A small distance sensor watches the floor in front of a robot for feet and steps. It hangs below a steel bar under the robot's tray, and needs a holder; 150 a year.

The bar runs across the robot, 40 mm wide and 4 thick. Its underside and its centre line are the datum. The sensor must look down and forward, 35 degrees from vertical, with its flange behind the bar's rear edge. Its mounting flange is 55 x 16, the long side parallel to the bar, with two M3 screws 46 mm apart. The screws are 8 long and the flange is 3 thick. The case stands 13 mm off its seat.

The sensor weighs 10 g, but a hand may catch the holder with 20 N. The robot's clothed front begins 80 mm behind the centre line. The bar is coated after everything on it has been attached.

The angle is the function, so it should be bent in rather than set by the fitter. One strip of 2 mm S235, laser-cut and bent once by 35 degrees, gives it, and can be welded under the bar and coated with it.

The flat part runs from 10 mm ahead of the bar's centre line to its rear edge, 30 mm in all. There the strip turns down. The sensor seats on the sloping leg's underside, which faces down and forward.

The leg is 22 long with the screws 14 along it. The 16 mm flange then covers 6 to 22, clear of the bend. The strip is 58 wide, just over the flange's 55.

The M3 threads are tapped straight into the sheet; four turns hold 10 g. A 20 N knock at the leg's end gives about 11 MPa.

The part in CadQuery (millimetres):

```python
"""Range bracket."""

import math

import cadquery as cq

BAR_WIDE = 40
BRACKET_T = 2
RANGER_SCREWS = [(23, 0), (-23, 0)]  # left, right
RANGER_TILT = 35
RANGER_LEG = 22
RANGER_SEAT = 14

tilt = math.radians(RANGER_TILT)
along = (math.cos(tilt), -math.sin(tilt))  # down the leg, in XZ
out = (math.sin(tilt), math.cos(tilt))  # square to the leg, in XZ
half = BRACKET_T / 2
miter = half * math.tan(tilt / 2)
bend_x = BAR_WIDE / 2
width = 2 * RANGER_SCREWS[0][0] + 12

# The middle line of the strip ends here
end_x = bend_x + RANGER_LEG * along[0]
end_z = -half + RANGER_LEG * along[1]

# A bent strip with an inside radius of one thickness
bracket = (
    cq.Workplane("XZ")
    .polyline([
        (-BAR_WIDE / 4, 0),
        (bend_x + miter, 0),
        (end_x + half * out[0], end_z + half * out[1]),
        (end_x - half * out[0], end_z - half * out[1]),
        (bend_x - miter, -BRACKET_T),
        (-BAR_WIDE / 4, -BRACKET_T),
    ])
    .close()
    .extrude(width / 2, both=True)
    .edges(cq.selectors.NearestToPointSelector((bend_x + miter, 0, 0)))
    .fillet(2 * BRACKET_T)
    .edges(cq.selectors.NearestToPointSelector((bend_x - miter, 0, -BRACKET_T)))
    .fillet(BRACKET_T)
)

# Screw holes, square to the tilted leg
leg = cq.Plane(
    origin=(bend_x, 0, -half),
    xDir=(along[0], 0, along[1]),
    normal=(out[0], 0, out[1]),
)
taps = (
    cq.Workplane(leg)
    .pushPoints([(RANGER_SEAT, x) for x, _ in RANGER_SCREWS])
    .circle(3 / 2)
    .extrude(3, both=True)
)

result = bracket.cut(taps)
```
